A video transmitter giving off 2 W and a recorder giving off 1.5 W share a plastic pod on a drone's side, and need something to carry their heat away from their undersides. The transmitter covers 26 × 34 mm and the recorder 34 × 36 mm. The pod is 77 × 61 mm inside, with a screw post filling 6.5 mm of each corner, and air enters through slots in its ends. Two M3 screws hold the pod to the body, 26 mm either side of its centre and 23 mm above it. They pass through its 1.5 mm back, and their heads should not bear on plastic alone. The back has a window 60 × 30 mm, centred 11 mm below the pod's centre. It lies below the flat of the body's side, and is open to the air outside. Height is scarce: leave at least 9 mm of the 11 mm depth for the units. 200 a year.

Two small hot spots must become one large warm area, so this is a flat plate over the whole floor of the pod. Aluminium 5052 conducts well and is cheap as sheet. At 0.91 mm it leaves about 10 mm for the units.

The outline is 76.4 × 60.4 mm, 0.3 mm clear of the walls, with the corners cut out round the screw posts. That gives about 44 cm², but the units cover 21 cm² of it, which leaves 23 cm² to the air in the pod. The back faces plastic, except in the window, where another 18 cm² meets the air outside. Together that is about 41 cm² for 3.5 W, or 0.085 W/cm². The temperature still has to be measured with the pod closed.

Two 3.4 mm holes take the pod's M3 screws. Their heads bear on the plate, which spreads the clamping over the plastic back. The plate is laser-cut, tumbled to remove burrs and anodised black. The black face radiates better than bare metal, and the coating insulates it from the boards.

The part in OpenSCAD (millimetres):

```openscad
// Heat spreader. Transmitter and recorder sit on it, on thermal pads; the pod's two screws bear on it.

$fn = 96;

POD_L = 80;
POD_H = 64;
POD_WALL = 1.5;
POD_SCREWS = [71, 55];
POD_MOUNTS = [[26, 23], [-26, 23]];
SPREADER_T = 0.91;

module rounded_square(size, r) {
    offset(r = r)
        square(size - 2 * r, center = true);
}

module pod_room(inset = 0) {
    difference() {
        square([POD_L - 2 * (POD_WALL + inset), POD_H - 2 * (POD_WALL + inset)], center = true);
        for (x = [-1, 1], y = [-1, 1])
            translate([x * POD_SCREWS[0] / 2, y * POD_SCREWS[1] / 2])
                rounded_square(7 + 2 * inset, 2 + inset);
    }
}

linear_extrude(height = SPREADER_T)
    difference() {
        pod_room(0.3);
        for (p = POD_MOUNTS)
            translate(p)
                circle(r = 1.7);
    }
```
